A small energy chain beside a gripping beam needs a ledge to lie on, level and 33 mm above the beam's middle. The beam's side has an 8 mm slot 20 mm above its middle, for M5 screws. The chain's centre runs 30 mm out from that side. Its anchor is 40 mm wide, held by two M4 screws 18 mm apart across the chain. From the anchor the chain lies down over as much as 495 mm. A plastic wear strip under it has two M4 screws, 60 and 420 mm beyond the anchor. Chain and lines weigh about 1 kg. Another sheet starts 36 mm below the ledge. Four a year.

The load is only 10 N, so the ledge can be thin: one bent angle of 1.5 mm sheet. The flat leg is 50 mm wide, which just takes the anchor at 30 ± 20 mm. The other leg hangs 32 mm down the beam, 4 mm clear of the sheet below, with two 5.5 mm holes 13 mm under the top, in line with the slot.

It is 535 mm long and starts 70 mm before the anchor. That supports the chain for 465 mm; the last 30 mm at full stroke it bridges by itself. Four 4.5 mm holes take the anchor and the wear strip.

Stainless 304 needs no coating after cutting. Laser cut, edges brushed, one bend.

The part in build123d (millimetres):

```python
"""Tray step, drawn on its side: x runs down the beam's side from the ledge's top, which lies 33 above the beam's middle; y runs along the beam from the end before the anchor, and z out from the beam."""

from types import SimpleNamespace as Sizes
from build123d import *

CLEAR = {3: 3.4, 4: 4.5, 5: 5.5, 6: 6.6, 8: 9, 10: 11, 12: 12.5, 16: 17.5}  # clearance holes
BEND_R = {1.5: 2, 3: 4, 5: 6, 6: 8, 8: 10}  # inside radius by thickness


def grid(xs, ys):
    return [(x, y) for x in xs for y in ys]


def row(middle, pitch, count):
    return [middle + (k - (count - 1) / 2) * pitch for k in range(count)]


CELL = 40
BEAM_X = -220
BEAM_LEFT = BEAM_X - CELL
TRAY_STEP = Sizes(t=1.5, foot=32, high=50, y0=0, y1=535, holes=grid([13], (100, 435)), screw=5, y=-1530, z=2638)  # the chain lies on its leg
HEAD_CHAIN = Sizes(h=24, w=34, pitch=28, plate=3, base=4, screw=4, span=18, tab=(0,))
HEAD_CHAIN_X = (BEAM_LEFT - 30, BEAM_LEFT - 49)
HEAD_ANCHOR_Y = (-1600, -780)
GLIDE = Sizes(y0=-2060, y1=-1617, w=36, holes=grid([0], row(-1840, 360, 2)))  # the wear strip, on which the chain lies down
X, Y, Z = Vector(1, 0, 0), Vector(0, 1, 0), Vector(0, 0, 1)
DOWN = (Align.CENTER, Align.CENTER, Align.MAX)
CUT = Mode.SUBTRACT


def frame(origin, x_dir=None, z_dir=Z):
    return Location(Plane(origin=origin, x_dir=x_dir, z_dir=z_dir))


def holes(points, d, depth, out=Z, sink=0):
    """Holes into the face that looks along out; sink: the diameter of a 90 degree countersink."""
    with Locations(*[frame(p, None, out) for p in points]):
        Cylinder(d / 2, depth, align=DOWN, mode=CUT)
        if sink:
            Cone(0, sink / 2, sink / 2, align=DOWN, mode=CUT)


def at_z(points, z):
    return [(x, y, z) for x, y in points]


def outline(points, mode=Mode.ADD):
    turning = sum(a[0] * b[1] - b[0] * a[1] for a, b in zip(points, points[1:] + points[:1]))
    Polygon(*(points if turning > 0 else points[::-1]), align=None, mode=mode)


def bent_section(width, left, right, t):
    """Sheet that lies on z = 0 from x = 0 to width, with a leg bent up at the left, and one at the right if that has a height."""
    r, past = BEND_R[t], 0 if right else 4 * BEND_R[t]
    top = max(left, right) + 4 * r
    with BuildSketch(Plane.XZ) as section:
        RectangleRounded(width + past, top, r + t, align=Align.MIN)
        with Locations((t, t)):
            RectangleRounded(width + past - 2 * t, top - 2 * t, r, align=Align.MIN, mode=CUT)
        outline([(-1, left), (width / 2, left), (width / 2 + 1, right or left), (width, right or left), (width, -1), (-1, -1)], Mode.INTERSECT)
    return section.sketch


def angle(s):
    """A bent angle: its foot, with the fixing holes, runs along x, its leg rises along z."""
    extrude(Pos(0, s.y0) * bent_section(s.foot, s.high, 0, s.t), s.y1 - s.y0, dir=Y)
    holes(at_z(s.holes, s.t), CLEAR[s.screw], s.t)


def on_leg(points):
    return [(0, y, z) for y, z in points]


def leg_holes(s, points, d):
    holes(on_leg(points), d, s.t, -X)


TRAY_STEP_HOLES = [(TRAY_STEP.y - y, BEAM_LEFT - HEAD_CHAIN_X[0] - x) for x, y in grid(row(0, HEAD_CHAIN.span, 2), HEAD_ANCHOR_Y[:1]) + GLIDE.holes]

with BuildPart() as ledge:
    angle(TRAY_STEP)
    leg_holes(TRAY_STEP, TRAY_STEP_HOLES, CLEAR[HEAD_CHAIN.screw])

result = ledge.part
```
